A 3 mm aluminium plate covers the outside of a robot's track and is clamped to the shoulder of a 20 mm post by an M8 x 25 cap screw with a 13 mm head. The post's 12 mm spigot fills the hole in the plate and ends 0.5 mm below its outer face, so the screw head alone would have almost nothing to press on. Design the piece between head and plate for a clamping force of 10 kN, outdoors in spray; the post is threaded 20 mm deep from the spigot's end, and 1,200 pieces are needed a year.

The piece must carry the screw's force past the 12 mm hole and on to the plate. I turn it from 6061 bar, part it off and face the back. Aluminium against aluminium also avoids a corrosion couple at the plate.

The outside is 25 mm with 1 mm chamfers, so a 23 mm face bears on the plate. Less the hole, that is 302 mm², and 10 kN presses with 33 MPa. Under the screw head, round the 9 mm bore, the pressure is about 145 MPa, which 6061-T6 takes.

A thin washer would also bridge the hole. At 10 mm long, the collar gives the screw more free length to stretch, so it loses less of its preload when the joint settles. The M8 x 25 screw still has 25 - 10 - 0.5 = 14.5 mm in the post's thread, short of its bottom.

The part in FreeCAD (millimetres):

```python
"""Post collar."""

import FreeCAD as App
import Part
from FreeCAD import Vector

CLEAR = {4: 4.5, 5: 5.5, 6: 6.6, 8: 9.0}
LEAD_IN = 0.5
COLLAR_D, COLLAR_H = 25, 10


def half_section(points):
    """Half the section of a round piece, from (diameter, z) corners."""
    corners = [Vector(d / 2, 0, z) for d, z in points]
    return Part.Face(Part.makePolygon(corners + corners[:1]))


def stepped(*steps, c=LEAD_IN):
    """The outside of a shaft from its steps (diameter, length), with both ends chamfered."""
    points, z = [], 0
    for d, length in steps:
        points += [(d, z), (d, z + length)]
        z += length
    first, last = steps[0][0], steps[-1][0]
    return [(first - 2 * c, 0), (first, c), *points[1:-1], (last, z - c), (last - 2 * c, z)]


COLLAR = (CLEAR[8], stepped((COLLAR_D, COLLAR_H), c=1))


def make_sleeve(bore, profile):
    section = half_section([(bore, 0), *profile, (bore, profile[-1][1])])
    return section.revolve(Vector(0, 0, 0), Vector(0, 0, 1), 360)


result = make_sleeve(*COLLAR)
Part.show(result)
```
